Design the beam that closes the equipment end of a welded rail cart frame and gathers the sensor leads there.
- It fits between the side girders' outer webs, 1,988 mm apart. The girders are 130 deep below the deck, and their inner webs meet the beam 780 to 786 from the centreline.
- Five 4 mm leads come in from sensors on its front face. Two enter at 624.5 and 704.5 to one side of the centreline, 39 below the deck's underside. Three enter at 522.5, 662.5 and 802.5 to the other side, 69 below it.
- A sixth lead rises from below at 965 on the side of the three, 30 behind the front face.
- The leads run along the beam, protected from the front, and must stay reachable from behind.
- It carries two thirds of 300 kg of equipment; assume it midway between the girders.
- 20 a year.

Leads that need cover in front and access behind call for an open section, so this is a channel, 130 x 55 x 6 in S235, with its web forward and its mouth toward the cart. Rolled channels come 120 and 140 deep but not 130, so it is cut from 6 mm plate, 1,988 mm long and with its holes, then folded, welded in and painted with the frame. The program draws the bends square.

The 130 mm depth matches the girders; strength doesn't set it. Two thirds of the equipment is 2 kN. On the 1.56 m between the girders that makes 0.8 kN m, and with a modulus of 48 cm³, the rounded bends allowed for, about 16 MPa.

Five 12 mm holes in the web stand at the leads' positions, large enough for a rubber grommet round each 4 mm lead. The sixth hole, also 12 mm, goes through the lower flange, so that lead enters from below without crossing the front face.

The part in FreeCAD (millimetres):

```python
"""End beam front.

x runs along the beam from the cart's centreline, y up from the beam's mid-depth, 65 below the deck's underside, and z back from the front face.
"""

import FreeCAD as App
import Part
from FreeCAD import Vector

DECK_W = 2020
DECK_HEIGHT = 200
DECK_LIP = 10  # the deck stands out over the frame all round
WIDTH = DECK_W - 2 * DECK_LIP
RAIL_HEAD = 12  # the wheels' flanges reach this far below the rail head; heights count from their lowest point
DECK = RAIL_HEAD + DECK_HEIGHT
PLATE = 6
UNDER = DECK - PLATE
BEAM_H, BEAM_W, BEAM_T = 130, 55, 6  # channel of the end beams; the long girders are as deep, and welded from plate as thick
BEAM_Z = UNDER - BEAM_H / 2
SMALL_HOLE = 12
SENSOR_T = 25
SWITCH_YS = (535, 675, 815)
SWITCH_LEAD_Z = DECK - 75
EYE_YS = (-692, -612)
EYE_LEAD_Z = DECK - 45
CABLE_HOLE_X = 30
LOCK_LEAD_Y = 965
Y = Vector(0, 1, 0)
Z = Vector(0, 0, 1)


def rod(d, start, way, length):
    return Part.makeCylinder(d / 2, length, Vector(*start), way)


def both(size):
    return -size / 2, size / 2


def channel(start, end, height, width, wall):
    """A channel along x, lying on its back."""
    length = end - start
    outside = Part.makeBox(length, height, width, Vector(start, -height / 2, 0))
    inside = Part.makeBox(length, height - 2 * wall, width, Vector(start, -height / 2 + wall, wall))
    return outside.cut(inside)


FRONT_LEADS = [(y - SENSOR_T / 2, EYE_LEAD_Z) for y in EYE_YS] + [(y - SENSOR_T / 2, SWITCH_LEAD_Z) for y in SWITCH_YS]
FRONT_HOLES = [(y, z - BEAM_Z, SMALL_HOLE) for y, z in FRONT_LEADS]
LOCK_LEAD_HOLE = (LOCK_LEAD_Y, -BEAM_H / 2, CABLE_HOLE_X)  # in the lower flange


def drilled_channel(length, height, width, wall, holes):
    beam = channel(*both(length), height, width, wall)
    for x, y, d in holes:
        beam = beam.cut(rod(d, (x, y, 0), Z, wall))
    return beam


beam = drilled_channel(WIDTH - 2 * BEAM_T, BEAM_H, BEAM_W, BEAM_T, FRONT_HOLES)
beam = beam.cut(rod(SMALL_HOLE, LOCK_LEAD_HOLE, Y, BEAM_T))

result = beam
Part.show(result)
```
